Behind the turning roller of a robot vacuum, crumbs escape under the suction mouth. A lip has to close that gap and turn the dirt back to the roller.

- Carrier: a rigid ABS guard plate 2.5 mm thick, its underside 6.5 mm above the floor.
- The mouth in the plate is 148.7 mm long. Behind its rear edge lie 6.8 mm of flat underside.
- Six through holes of 2.5 mm stand in a row 2.7 mm behind that edge, 24 mm apart; the first is 13.3 mm from the mouth's left end.
- Nothing may stand above the plate.
- The lip slides at 0.3 m/s over tile, wood and short carpet, and must not mark them.
- It must yield at sills and stay on when the guard is washed.
- The plate can be laid in a mould as an insert.
- Yearly need: 50,000.

The lip must touch the floor yet fold over a sill, so it is soft TPE, moulded straight onto the plate. The material fills the six holes flush with the top; these pegs take the sideways drag along with the bond.

It runs for 145 mm, nearly the whole mouth. A foot 5 mm wide lies on the flat underside, which gives the bond about 145 x 5 = 725 mm².

The front face, towards the roller, stands almost upright and starts 0.2 mm behind the mouth, so there is hardly a ledge for dirt to settle on. The back slopes: the lip is about 2.5 mm thick at the foot and 1 mm at the floor. It therefore bends mostly near its tip and keeps a firm root.

The tip ends exactly at floor level, without preload, to limit drag. Wear will open a gap there in time, and the rate is to be tested.

The model, in build123d:

```python
"""Scraper, placed as in the robot: z = 0 is the floor, and +y points to the front.
The mouth's left end lies at x = -67.3, its rear edge at y = -41.8."""

from build123d import *

WALL = 2.5
DRAFT = 0.6  # degrees
BELLY = 9
ROLLER_Y = -24
TROUGH_X0 = -70.5
TROUGH_X1 = 85.4
GUARD_Z = 6.5
SCRAPER_KEYS = [(x, ROLLER_Y - 20.5) for x in range(-54, 67, 24)]


def dots(diameter, *spots):
    with BuildSketch() as sketch:
        with Locations(*(spots or [(0, 0)])):
            Circle(diameter / 2)
    return sketch.sketch


def outline(corners, radius=0):
    clockwise = sum(a[0] * b[1] - a[1] * b[0] for a, b in zip(corners, [*corners[1:], corners[0]])) < 0
    with BuildSketch() as sketch:
        Polygon(*(corners[::-1] if clockwise else corners), align=None)
        if radius:
            fillet(sketch.vertices(), radius)
    return sketch.sketch


def drafted(sketch, z0, z1, draft=DRAFT, on=Plane.XY):
    """The sketch extruded from z0 to z1, narrowing on the way."""
    solids = [Solid.extrude(face, (0, 0, z1 - z0)) for face in sketch.faces()]
    if draft:
        walls = [[face for face in solid.faces() if abs(face.normal_at().Z) < 0.5] for solid in solids]
        solids = [solid.draft(faces, Plane.XY, draft if z1 > z0 else -draft) for solid, faces in zip(solids, walls)]
    return on.offset(z0) * Part(Compound(solids).wrapped)


def pad(sketch, z0, z1, draft=DRAFT, on=Plane.XY):
    add(drafted(sketch, z0, z1, draft, on))


y = SCRAPER_KEYS[0][1]
with BuildPart() as scraper:
    pad(outline([(y - 2.5, GUARD_Z), (y - 2.5, GUARD_Z - 1.2), (y, GUARD_Z - 1.5), (y + 1.4, 0), (y + 2.4, 0), (y + 2.5, GUARD_Z)]), TROUGH_X0 + 5, TROUGH_X1 - 6, 0, Plane.YZ)
    pad(dots(WALL, *SCRAPER_KEYS), GUARD_Z, BELLY, 0)

result = scraper.part
```
